A marking machine's work spindle joins a stepper motor to a chuck flange. Take the front bearing's front face as zero. Two 17 × 35 × 10 mm bearings lie 0 to 10 and 19 to 29 behind it, with a spacer between and an M17 × 1 locking nut, 7.4 wide, behind them. A 14 mm coupling hub grips from 38 to 46 behind; the motor's 8 mm shaft reaches forward to 40.5 behind.

The housing's 30 mm lip covers 0 to 2 ahead, and everything enters from the rear. The flange has a 29 mm recess whose floor is 11.5 ahead, a central 9 mm hole and a 4.1 mm drive hole at 10.5 radius. Loads: 1.8 N m of torque, 30 N at 85 ahead, 16 N at 44 ahead, and 40 N m across the axis when the chuck is tightened. Dusty air; 1,000 yearly.

The spindle's front end must pass the 30 mm lip from behind, so its head is 28.98 mm across. It fits the flange's recess closely and leaves a 0.5 mm gap that hinders dust. Behind it, a 22 mm shoulder touches only the bearing's inner ring.

I turn it from C45 and grind journal, head and face in one holding, so that the flange runs true to the bearings. The journal is 17.002 mm, a light fit that leaves the bearings their clearance.

The front takes an M8 thread, 14 deep, and a reamed hole for a 4 mm drive pin. The weakest place is the grinding relief, 16.4 mm outside round the 8 mm thread: the key's 40,000 N mm and the weights' 3,300 over 408 mm³ give 106 MPa, which C45 carries easily.

The 14 mm tail is bored 9 mm across and 7 deep. The motor shaft ends inside it with 1.5 mm to spare, so the two shafts overlap and the machine gets shorter.

The part in build123d (millimetres):

```python
"""Spindle; z runs forward, and the front bearing's front face, the brief's zero, lies at z = 31.5."""

import math
from build123d import *

def tan(angle):
    return math.tan(math.radians(angle))


edge = 0.5  # chamfer on machined edges
PITCH = {3: 0.5, 4: 0.7, 5: 0.8, 6: 1, 8: 1.25}
tap_room = 3  # drilled beyond each thread
dowel_d = 4
dowel_tight = dowel_d - 0.01
housing_front = 33.5
bearing_bore = 17
bearing_width = 10
lip_d, lip_thick = 30, 2
spacer_length = 9
front_bearing_x = housing_front - lip_thick - bearing_width
spacer_x = front_bearing_x - spacer_length
rear_bearing_x = spacer_x - bearing_width
stub_d, stub_end, stub_bore, stub_bore_depth = 14, -14.5, 9, 7
nut_thread_end = -6
thread_relief_d = 15.4
thread_relief = 2
flange_x = 40.5
head_d, head_x, shoulder_d = lip_d - 1, front_bearing_x + bearing_width + 0.5, 22  # the head passes through the housing's lip
head_pilot, head_thread = 2.5, 14  # one M8 holds the flange, and is reached through the chuck's bore
head_end = flange_x + head_pilot
drive_pin_at = (0, 10.5)
drive_pin_depth = 6
journal_d, journal_end = bearing_bore + 0.002, front_bearing_x + bearing_width  # j5, for bearings of normal clearance
head_r = head_d / 2 - 0.01  # g6, in the flange's H7 recess
spindle_rear = [(0, stub_end), (stub_d / 2 - edge, stub_end), (stub_d / 2, stub_end + edge), (stub_d / 2, nut_thread_end),
                (thread_relief_d / 2, nut_thread_end), (bearing_bore / 2, nut_thread_end + 0.8), (bearing_bore / 2, rear_bearing_x),
                (journal_d / 2 - 0.3, rear_bearing_x + thread_relief), (journal_d / 2, rear_bearing_x + thread_relief + 1),
                (journal_d / 2, journal_end), (shoulder_d / 2, journal_end), (shoulder_d / 2, head_x),
                (head_r - edge, head_x), (head_r, head_x + edge)]
spindle_nose = [(0, head_end), (head_r - edge, head_end), (head_r, head_end - edge)]


def half_section(points):
    """A turned piece's section, to revolve about z."""
    with BuildSketch(Plane.XZ) as section:
        Polygon(*points, align=None)
    return section.sketch


def drilled(d, depth, thread=0):
    """A blind hole from z = 0 down, with the drill's point. With thread, d is tapped so deep and the tap drill goes on."""
    r = (d - PITCH[d]) / 2 if thread else d / 2
    mouth = [(d / 2, 0), (d / 2, -thread), (r, -thread)] if thread else [(r, 0)]
    with BuildPart() as hole:
        revolve(half_section([(0, 0), *mouth, (r, -depth), (0, -depth - r / tan(70))]), Axis.Z)
    return hole.part


def tapped(d, thread):
    return drilled(d, thread + tap_room, thread)


with BuildPart() as spindle:
    revolve(half_section(spindle_rear + spindle_nose[::-1]), Axis.Z)
    with BuildSketch(Plane.XZ):  # reliefs for the thread and for the grinding wheel
        with Locations((thread_relief_d / 2, rear_bearing_x), (bearing_bore / 2 - 0.3, journal_end - thread_relief)):
            Rectangle(2, thread_relief, align=Align.MIN)
    revolve(axis=Axis.Z, mode=Mode.SUBTRACT)
    with Locations(Plane((0, 0, stub_end), z_dir=(0, 0, -1))):  # room for the end of the motor shaft
        add(drilled(stub_bore, stub_bore_depth), mode=Mode.SUBTRACT)
    with Locations((0, 0, head_end)):
        add(tapped(8, head_thread), mode=Mode.SUBTRACT)
        with Locations(drive_pin_at):
            add(drilled(dowel_d - 0.2, drive_pin_depth + 1), mode=Mode.SUBTRACT)
            CounterSinkHole(dowel_tight / 2, dowel_d / 2 + 0.3, drive_pin_depth, 90)

result = spindle.part
```
